- Two a year: the front and the rear bar of a seat frame that carries a robot's deck.
- Datum: the bar's middle, with x across the robot.
- It is welded between two side rails whose inner faces stand at x = ±175 mm. The rails are 20 mm high, and their tops are level with the bar's.
- M8 bolts run fore and aft through it at x = ±120 mm and clamp it to upright straps 25 mm wide. Each bolt passes a steel sleeve, 15.8 mm across, that takes the clamping force.
- On the front bar, legrest holders are welded to the front face from x = ±145 mm outward.
- A rail, with its middle at x = 195 mm, brings up to 900 N down, bumps included.
- Dry indoor air; coated after welding.

The rail hangs outside the bolt, so the bar bends most at x = 120 mm, with 900 N x 75 mm = 67.5 N m. A 25 x 25 x 2 mm tube in S235 has a section modulus of about 1,120 mm³ where the sleeve's hole pierces it, which gives 60 MPa.

The hole lies at mid-height, where the bending stress is least. It is 16 mm across, so the sleeve slips in and can be welded. Without a sleeve the bolt would pull the 2 mm walls together.

The square section gives the straps a face of their own width, and the legrest holders a flat seat. The bar is sawn square at 350 mm to fit between the rails, then drilled through at two places. It is the same front and rear.

The part in CadQuery (millimetres):

```python
"""Seat crossbar."""

import cadquery as cq

SIDES = (-1, 1)  # right, left
WASHERS = {4: (4.3, 9, 0.8), 8: (8.4, 16, 1.6), 12: (13, 24, 2.5)}  # ISO 7089
WALL = 2
TUBE_R = 3
TUBE = 25
FRONT_Y = -355.5
REAR_Y = 117.5
STRAP_X, STRAP = 120, (25, 4, 88)
SEAT_X = 195
SEAT_SHIM = WASHERS[8][2]  # washers inside the rear straps, packed to suit the two weldments
SEAT_REAR_Y = REAR_Y - TUBE - STRAP[1] - SEAT_SHIM
SEAT_RAIL = (40, SEAT_REAR_Y - FRONT_Y + TUBE, 20)
SEAT_BAR = (2 * SEAT_X - SEAT_RAIL[0], TUBE, TUBE)
SLEEVE_HOLE = 16

bore = (
    cq.Workplane("XY")
    .box(SEAT_BAR[0], SEAT_BAR[1] - 2 * WALL, SEAT_BAR[2] - 2 * WALL)
    .edges("|X")
    .fillet(TUBE_R - WALL)
)

bar = (
    cq.Workplane("XY")
    .box(*SEAT_BAR)
    .edges("|X")
    .fillet(TUBE_R)
    .cut(bore)
    .faces("<Y")
    .workplane(origin=(0, 0, 0))
    .pushPoints([(side * STRAP_X, 0) for side in SIDES])
    .hole(SLEEVE_HOLE)
)

result = bar
```
